This plate closes the right end of a dredging bucket and carries the auger's chain drive; 60 a year. Datum: the auger's axis.

The bucket's D-shaped shell is welded to the inner face. It reaches 110 forward and back, 142 down to its lip and 155 up. Its rear curves have a radius of 110, about the axis and about a point 45 above it. On the inner face sit a bearing unit with four M12 bolts on a 92 square, and, with its axis 234.6 higher, a motor on an adapter held by four M10 bolts, 132 × 110 apart. The motor moves 2 down and 8 up to tension the chain. Both sprocket hubs, 57 across, pass through the plate.

A round-ended chain guard, radius 80 about both axes, is open toward the plate, which must close it. In a jam the chain pulls 5.3 kN, 43 outside the plate's middle. Mud and stones rub the lower edge.

The chain tries to fold the plate: 5.3 kN × 43 mm = 228 N m, acting between the two shafts. Beside the motor's opening 134 mm of width is left, so 9.53 mm plate has 2.0 cm³ there and sees about 112 MPa. I choose S355, because the same plate also takes knocks at the lip.

The lower part follows the shell, 3 mm larger round top, back and heel, which gives a ledge for the weld, but no lower than the lip. Above it rises a tower 200 mm wide, to 338 mm over the auger. It covers the guard's whole open side, whose top is at 315.

The auger's hub passes a 66 mm hole. The motor's passes a slot of the same width, 10 mm longer, so that it keeps its clearance through the whole take-up. Bolt holes are tapped in the plate, so no nuts sit inside the chain guard. They are drilled and tapped after laser cutting.

CAD program (build123d, mm):

```python
"""Right cheek. The origin is at the bucket's lip, in the middle of the plate's thickness; the auger's axis is at y = 110, z = 142. x points into the bucket, y to its rear, z up."""

import math
from collections import namedtuple
from build123d import *

T10 = 9.53
SIDES = (1, -1)  # left, right
BUCKET_DEPTH = 220
BUCKET_H = 297
BUCKET_R = 110
CHEEK_RIM = 3
AUGER_Y = BUCKET_DEPTH - BUCKET_R
AUGER_Z = 142
BearingUnit = namedtuple("BearingUnit", "bore side bolts hole flange boss height race ring screw screw_z")  # ring: the ends of the inner ring
DRIVE_UNIT = BearingUnit(35, 117, 92, 14, 16, 90, 34, 46.7, (1.5, 44.4), 8, 38.4)  # UCF207
CHAIN_CENTRES = 234.6
MOTOR_Z = AUGER_Z + CHAIN_CENTRES
TOWER_SIZE = (197, 480)
ADAPTER_BOLTS = (132, 110)
TAKE_UP = (-2, 8)


def square(side_x, side_y, centre=(0, 0)):
    """The four corners of a bolt pattern."""
    return [(centre[0] + s * side_x / 2, centre[1] + k * side_y / 2) for s in SIDES for k in SIDES]


def rounded_path(points, radii, closed=False):
    """The edges of a line through points, with a radius at each corner."""
    ends, edges = [], []
    for k, (p, r) in enumerate(zip(points, radii)):
        if not r:
            ends.append((p, None, p))
            continue
        a, b = (points[k - 1] - p).normalized(), (points[(k + 1) % len(points)] - p).normalized()
        half = math.acos(a.dot(b)) / 2
        ends.append((p + a * r / math.tan(half), p + (a + b).normalized() * (r / math.sin(half) - r), p + b * r / math.tan(half)))
    for k, (first, middle, last) in enumerate(ends):
        if middle is not None:
            edges.append(Edge.make_three_point_arc(first, middle, last))
        following = ends[(k + 1) % len(ends)][0]
        if (closed or k + 1 < len(ends)) and (following - last).length > 1e-6:
            edges.append(Edge.make_line(last, following))
    return edges


def outline(*corners):
    """A face through corners (x, y) or (x, y, radius)."""
    if sum(a[0] * b[1] - a[1] * b[0] for a, b in zip(corners, corners[1:] + corners[:1])) < 0:
        corners = corners[::-1]
    return Face(Wire(rounded_path([Vector(*c[:2]) for c in corners], [c[2] if len(c) > 2 else 0 for c in corners], True)))


def holes(d, places):
    """Cuts round holes in the sketch that is being drawn."""
    with Locations(*places):
        Circle(d / 2, mode=Mode.SUBTRACT)


HEEL = (AUGER_Y, AUGER_Z)


def heel_corner(rim=0):
    """Where the bucket's bottom meets its back. The bottom rises from the lip to the heel, by 14.5 degrees on the shell and 13 on this plate, so the lip lands first."""
    run = AUGER_Y + rim
    rise = math.atan2(AUGER_Z, run) - math.asin((BUCKET_R + rim) / math.hypot(run, AUGER_Z))
    return BUCKET_DEPTH + rim, (BUCKET_DEPTH + 2 * rim) * math.tan(rise)


def bucket_outline(rim=0):
    """The D of the bucket's outside, grown by rim, but no lower than the lip."""
    r = BUCKET_R + rim
    return outline((-rim, 0), (*heel_corner(rim), r), (BUCKET_DEPTH + rim, BUCKET_H + rim, r), (-rim, BUCKET_H + rim, 3 * rim))


with BuildPart() as cheek:
    with BuildSketch(Plane.YZ):
        add(bucket_outline(CHEEK_RIM))
        add(outline((-CHEEK_RIM, AUGER_Z), (TOWER_SIZE[0], AUGER_Z), (*TOWER_SIZE, 22), (-CHEEK_RIM, TOWER_SIZE[1], 22)))
        holes(66, [(AUGER_Y, AUGER_Z)])
        with Locations((AUGER_Y, MOTOR_Z + sum(TAKE_UP) / 2)):
            SlotCenterToCenter(TAKE_UP[1] - TAKE_UP[0], 66, rotation=90, mode=Mode.SUBTRACT)
        holes(12, square(DRIVE_UNIT.bolts, DRIVE_UNIT.bolts, HEEL))
        holes(10, square(*ADAPTER_BOLTS, (AUGER_Y, MOTOR_Z)))
    extrude(amount=T10 / 2, both=True)

result = cheek.part
```
